Please design the piece that joins a toothed drive wheel to the end of a brush roller under water. Zero is the sawn end of the roller's tube, and outward is positive.

The tube has a 52 mm bore with three keys inside, 120° apart, 2.4 mm wide and 2.5 mm high. The wheel has a hexagon socket, 20.1 mm over its flats at its mouth, at 5.5 mm, and 19.7 mm at 25.5 mm; a 3.5 mm thread-forming screw, 13 mm long, comes in along the axis through its 2.5 mm end web. Six 7 mm holes in the wheel, on a radius of 19.5 mm, must stay open into the tube, so that it floods.

The track's edge runs at 3 mm, its band between radii of 36.4 and 39.4 mm, and needs guiding there. Its lugs reach 45 mm. The torque is up to 3.6 N m. The joint to the tube must pull apart for service. We need 80,000 a year, four for each robot.

Torque goes in through a hexagon and out through the tube's keys, so nothing needs glue. A skirt 24 mm deep fits the bore and is slit in three places for the keys. That leaves three springy fingers, slim at the tip and 0.04 mm a side over size at the root, which pull out again. They grip by friction only over the last 3 mm or so beside the flange, where they hardly spring, and an extruded bore can vary by more than that 0.04 mm. In a wide bore the plug is loose until the roller sits between the robot's side plates, which keep it in; the keys drive the tube all the same. On three keys at 25 mm radius, 3.6 N m makes 48 N each. The slits taper with their draft and the keys don't, so they bear beside the flange; if only 3 mm of length bears there, 2.4 mm high, that is about 7 MPa, which ABS carries, as it yields near 40 MPa.

The flange is 79 mm across and 2.5 mm thick. It stops the plug on the tube's end and just covers the edge of the track's band, 0.5 mm away from it. A small round relief at the fingers' root lets the sawn end seat flat.

The hexagon is 20 mm over its flats and 23 mm long, and tapers with its socket. It is cored out, with a boss inside for the screw, to keep walls even. Six 7 mm holes in the flange line up with the wheel's.

The part in CadQuery (millimetres):

```python
"""End plug. Its three springy fingers push into the tube between the keys, and pull out again for new foam rings. Its flange guides the track, and the wheel drives its hexagon.
z counts outward from the roller's middle; the tube's sawn end, the brief's zero, is at z = 155."""

import math
import cadquery as cq

WALL = 2.5
FINE_DRAFT = 0.6
CORNER_R, ROOT_R = 1.2, 0.5  # inside corners: between walls; at ribs, and where another piece lies close
PILOT = {2.9: 2.3, 3.5: 2.8, 4.2: 3.3}  # cored holes for thread-forming screws, ISO 7049
BOSS = {2.9: 6, 3.5: 7.2, 4.2: 8.4}
TRACK_IN, TRACK_OUT = 158, 180
FLANGE_IN, FLANGE_OUT = TRACK_IN - 0.5, TRACK_OUT + 0.5
PLUG_FLANGE_R = 39.5
FLOOD_HOLES, FLOOD_R, FLOOD_D = 6, 19.5, 7  # in every end wheel and end plug
PLUG_HEX, PLUG_DEPTH = 20, 24
TUBE_D = 56
TUBE_WALL = 2
TUBE_KEYS = 3
TUBE_KEY_W = 2.4
ROLLER_HALF = FLANGE_IN - WALL


def lean(length, angle=FINE_DRAFT):
    return abs(length) * math.tan(math.radians(angle))


def post(root, tip, d, draft=FINE_DRAFT):
    """A round boss on the axis between two heights, d across at its tip and thicker toward its root."""
    way = cq.Vector(0, 0, math.copysign(1, tip - root))
    return cq.Solid.makeCone(d / 2 + lean(tip - root, draft), d / 2, abs(tip - root), cq.Vector(0, 0, root), way)


def pilot(mouth, floor, screw):
    """A drafted hole in which that screw forms its thread."""
    return post(mouth, floor, PILOT[screw] + 0.1 - 2 * lean(mouth - floor, 0.55), 0.55)


def turned(points):
    """A section (radius, z) revolved about the z axis; a third number rounds that corner."""
    outline = [p[:2] for p in points]
    section = cq.Sketch().polygon([*outline, outline[0]])
    for x, z, radius in (p for p in points if len(p) == 3):
        section = section.vertices(cq.selectors.NearestToPointSelector((x, z, 0))).fillet(radius).reset()
    return cq.Workplane("XZ").placeSketch(section).revolve(360, (0, 0, 0), (0, 1, 0))


def at_height(z):
    return lambda edge: abs(edge.Center().z - z) < 0.01


r = TUBE_D / 2 - TUBE_WALL + 0.04
foot = ROLLER_HALF - PLUG_DEPTH
fingers = [(r - 2.4, ROLLER_HALF, CORNER_R), (r - 2.1, foot), (r - 0.8, foot), (r - 0.25, foot + 1)]
# A round relief at the fingers' root lets the tube's sawn end seat on the flange
relief = [(r, ROLLER_HALF + 0.6, ROOT_R), (r + 1.1, ROLLER_HALF + 0.6, ROOT_R), (r + 1.2, ROLLER_HALF)]
plug = turned([(0, ROLLER_HALF), *fingers, *relief, (PLUG_FLANGE_R, ROLLER_HALF), (PLUG_FLANGE_R - 0.04, FLANGE_IN), (0, FLANGE_IN)])

# Gaps between the fingers for the tube's keys
gap_w, gap_h, gap_length = 9, TUBE_KEY_W + 0.7, PLUG_DEPTH + 1
gap = (
    cq.Workplane("XY", origin=(r, 0, foot - 1))
    .rect(gap_w, gap_h)
    .workplane(offset=gap_length)
    .rect(gap_w - 2 * lean(gap_length), gap_h - 2 * lean(gap_length))
    .loft(ruled=True)
)
for k in range(TUBE_KEYS):
    plug = plug.cut(gap.rotate((0, 0, 0), (0, 0, 1), 90 + k * 360 / TUBE_KEYS))

# Hexagon
hexagon = (
    cq.Workplane("XY", origin=(0, 0, FLANGE_IN))
    .polygon(6, 2 * PLUG_HEX / math.sqrt(3))
    .extrude(FLANGE_OUT - FLANGE_IN, taper=FINE_DRAFT)
)
plug = plug.union(hexagon)
plug = plug.edges("%LINE").filter(at_height(FLANGE_IN)).fillet(CORNER_R)

# Its hollow, with the screw boss inside
plug = plug.cut(post(ROLLER_HALF, FLANGE_OUT - WALL, PLUG_HEX - 5))
plug = plug.union(post(FLANGE_OUT - 1, FLANGE_OUT - 14, BOSS[3.5]))
plug = plug.edges("%CIRCLE").filter(at_height(FLANGE_OUT - WALL)).fillet(CORNER_R)
plug = plug.cut(pilot(FLANGE_OUT, FLANGE_OUT - 14, 3.5))

# Water comes into the roller through these, and its air goes out
flood_holes = (
    cq.Workplane("XY", origin=(0, 0, ROLLER_HALF - CORNER_R))
    .polarArray(FLOOD_R, 0, 360, FLOOD_HOLES)
    .circle(FLOOD_D / 2)
    .extrude(WALL + CORNER_R)
)
plug = plug.cut(flood_holes)

result = plug
```
